Two people lift a 40 kg chiller into its rack by a recessed grip in each side. One grip carries half, 196 N; use 210 N, upward.

It sits in a window 92.5 long and 32.5 high in a steel side panel 1.21 mm thick, plus about 0.06 mm of paint on each face. It is fitted from outside, after the panel is on, when nobody can reach behind.

Distances from the panel's outer face:
- Outward, the rack's uprights pass at 8.7 mm as the unit slides in.
- Inward, a compressor that sways on rubber stands at 31 mm.

The window's thin edges must not touch the fingers. Room temperature, indoors. We need 3,000 a year, the same piece for left and right.

Fingers need a smooth pocket, and the panel's cut edge must be covered; a moulded ABS cup does both. The pocket is 92 × 32 mm outside with 2 mm walls, and goes 22 mm behind the panel's face, which leaves 9 mm to the compressor.

The lift goes from the pocket's roof into the window's upper edge: 210 / (86 × 1.21) = 2 MPa. It also tips the cup, so the barbs' hold needs testing.

A barb at each end holds the cup in. It stands out 1 mm, 0.25 of which is play, so it must spring in by 0.75 mm. Slits free its arm on three sides over 15.4 mm, and the strain is 1.5 × 2 × 0.75 / 15.4² = 0.9 %, which ABS takes. The barbs catch 1.56 mm behind the flange, enough for the painted sheet.

The flange stands out 4 mm and slopes back at its edges, so that it doesn't catch on an upright. Walls have 1° of draft.

CAD program (CadQuery, mm):

```python
"""Grip. z = 0 is the panel's outer face; z points out of the case, and y points up."""

import cadquery as cq

SIDES = (1, -1)
T = 1.21
GRIP_POCKET = (92, 32, 22)
GRIP_WALL = 2
GRIP_PLAY = 0.25

GRIP_BARB, GRIP_CATCH = (GRIP_PLAY + 0.75, 14, 7), T + 0.35  # height, width and length; room for the coated sheet
GRIP_ARM, GRIP_SLIT = 17, 1.2


def rounded(length, width, radius):
    return cq.Sketch().rect(length, width).vertices().fillet(radius)


def grip_slits():
    # They free each barb's arm on three sides, so that it can spring in
    ends = cq.Workplane("XY", origin=(0, 0, -GRIP_ARM)).pushPoints(
        [(s * GRIP_POCKET[0] / 2, 0) for s in SIDES]
    )
    slits = ends.box(6, GRIP_BARB[1] + 2 * GRIP_SLIT, GRIP_ARM, centered=(True, True, False))
    arms = ends.box(6, GRIP_BARB[1], GRIP_ARM - GRIP_CATCH, centered=(True, True, False))
    return slits.cut(arms)


long, high, deep = GRIP_POCKET
flange = (
    cq.Workplane("XY")
    .center(0, 3.5)
    .rect(102, 44)
    .workplane(offset=1)
    .rect(101.8, 43.8)
    .workplane(offset=3)
    .center(0, -3.5)
    .rect(long + 2, high)
    .loft(ruled=True)
)
shell = cq.Workplane("XY").placeSketch(rounded(long, high, 3)).extrude(-deep, taper=1)
pocket = (
    cq.Workplane("XY", origin=(0, 0, 4))
    .placeSketch(rounded(long - 2 * GRIP_WALL + 0.2, high - 2 * GRIP_WALL + 0.2, 1.5))
    .extrude(GRIP_WALL - deep - 4, taper=1)
)

# barbs that catch behind the side panel
rise, wide, ramp = GRIP_BARB
barbs = (
    cq.Workplane("XZ", origin=(long / 2, 0, -GRIP_CATCH))
    .polyline([(-1, 0), (-1, -ramp), (-0.2, -ramp), (rise, -0.5), (rise, 0)])
    .close()
    .extrude(wide / 2, both=True)
    .mirror("YZ", union=True)
)

result = flange.union(shell).cut(pocket).union(barbs).cut(grip_slits())
```
